Each flank of a robot's two booms needs a smooth field that takes scrapes and the unit's markings, so 240 are wanted a year. The boom is an anodised aluminium box tube, 64 mm high with 4 mm corners, so 56 mm of its side is flat. Measured from the front edge of the root plates, the side is free for 353 mm up to the first bolt head, and there is an M3 thread in the 3 mm wall at 327 mm, at mid-height. It carries no load apart from knocks, outdoors, and should add as little weight and width as possible.

With no load to carry, the plate can be as thin as will lie flat and take a scratch. I use 1 mm 5052-H32, laser-cut and anodised, and glue it on over its whole face.

It is 346 by 54 mm, which fills the free flat and leaves a few millimetres to the root plates and the bolt head. The ends are full half-rounds, so there is no corner for a branch or a door frame to lift.

Glue is weakest when peeled from an end. One 3.4 mm hole, 23 mm from the front end, takes an M3 screw into the tube and holds the end that meets obstacles first. The plate is symmetrical about its long axis, so one piece fits either flank.

The model, in CadQuery:

```python
"""Boom side plate. The origin is its middle, 177 mm ahead of the root plates' front edge; x points to the boom's front."""

import cadquery as cq

SIDE_PLATE_L = 346
SIDE_PLATE_H = 54
SIDE_PLATE_T = 1
SIDE_PLATE_SCREW = 150
CLEAR = {3: 3.4, 4: 4.5, 5: 5.5, 6: 6.6, 8: 9}

result = (
    cq.Workplane("XY")
    .slot2D(SIDE_PLATE_L, SIDE_PLATE_H)
    .extrude(SIDE_PLATE_T)
    .cut(
        cq.Workplane("XY")
        .center(SIDE_PLATE_SCREW, 0)
        .circle(CLEAR[3] / 2)
        .extrude(SIDE_PLATE_T)
    )
)
```
